In an underwater gripper, a motor turns an M6 × 1 stainless screw that stays in place, and this part makes a straight pull and push of it. Distances run forward from the front face of the dry motor pod, with the jaws shut. The screw's thread spans −20 to +6 mm, with a collar behind it at −22.4. A bush of 10 mm bore spans +2 to +10, and an O-ring for a 10 mm rod sits at −2; ahead of it is the sea, at up to 2 MPa. A steel crosshead, which cannot turn, spans +27.2 to +39.2. It has a 6 mm reamed hole along the axis and a 3 mm pin across its middle. The stroke is 13.5 mm forward, with 1.5 mm of overrun at each end. The part pulls with up to 700 N and pushes with up to 1,020 N, and the screw's torque on it reaches 0.85 N m. Ten a year.

One piece has to be nut, piston rod and seal, so I turn it from phosphor bronze, which runs on a stainless screw without seizing.

The thread is a blind bore from the back, so no sea water can pass through the rod. It is 28 mm long, and the screw's tip still has room at the rear overrun. At the front overrun, 11 mm of thread remain engaged; at about 9.1 mm² of flank a turn, 1,020 N presses with 10 MPa.

Outside, the rod is 9.96 mm and starts at −20. At the front overrun its back end has come to −5, still behind the O-ring.

The front steps down to a 5.96 mm spigot, 11.5 mm long. Pushing goes through the shoulder, so the 3 mm cross pin sees only the pull and the screw's torque, against which it keeps the rod from turning. At 0.85 N m that is 850 / 5.96 = 143 N at each side of the spigot, or 20 MPa of shear in the pin. Beside the pin's hole 10.8 mm² of spigot remain: 700 / 10.8 = 65 MPa.

CAD program (build123d, mm):

```python
"""Push rod."""

import math
from build123d import *

def cos(degrees):
    return math.cos(math.radians(degrees))


def sin(degrees):
    return math.sin(math.radians(degrees))


POD_NOSE_T = 10
PUSH_D = 10
HANGER_T = 10
OUTER_PIVOT = (24, 20)
LINK_SWING = 50
PIN_X = 9.5
CROSSHEAD = (28, 12)
STROKE = 2 * (OUTER_PIVOT[0] - PIN_X) * sin(LINK_SWING / 2) / cos(LINK_SWING / 2)
CROSSHEAD_Y = OUTER_PIVOT[1] - STROKE / 2
LEAD_D = 6
LEAD_END = 6
PUSH_BACK = -20
PUSH_SHOULDER = POD_NOSE_T + HANGER_T + CROSSHEAD_Y - CROSSHEAD[1] / 2
PUSH_ROD = [(0, LEAD_END + 5), (2.5, LEAD_END + 5), (2.5, LEAD_END + 2), (LEAD_D / 2, LEAD_END + 2), (LEAD_D / 2, PUSH_BACK), (PUSH_D / 2 - 0.02, PUSH_BACK, 0.5),
            (PUSH_D / 2 - 0.02, PUSH_SHOULDER, 0.6), (2.98, PUSH_SHOULDER), (2.98, PUSH_SHOULDER + CROSSHEAD[1] - 0.5, 0.4), (0, PUSH_SHOULDER + CROSSHEAD[1] - 0.5)]
HANGING = (Align.CENTER, Align.CENTER, Align.MAX)
REAR = (0, 1, 0)
UP = (0, 0, 1)


def at(origin=(0, 0, 0), z=UP, x=None):
    return Location(Plane(origin, x_dir=x, z_dir=z))


def chamfered(profile):
    """The points of a half section, with its chamfers cut."""
    points = []
    for before, corner, after in zip(profile[-1:] + profile[:-1], profile, profile[1:] + profile[:1]):
        if len(corner) == 2:
            points.append(corner)
            continue
        for other in (before, after):
            share = corner[2] / math.dist(corner[:2], other[:2])
            points.append(tuple(a + (b - a) * share for a, b in zip(corner[:2], other)))
    return points


def half_section(profile):
    with BuildSketch(Plane.XZ) as sketch:
        Polygon(*chamfered(profile))
    return sketch.sketch


def holes(d, depth, places):
    """Each hole goes into the face at its place, against the place's z."""
    with Locations(*places):
        Cylinder(d / 2, depth, align=HANGING, mode=Mode.SUBTRACT)


with BuildPart() as push:
    revolve(half_section(PUSH_ROD), Axis.Z)
    holes(3, 10, [at((0, 5, PUSH_SHOULDER + CROSSHEAD[1] / 2), REAR)])

result = push.part
```
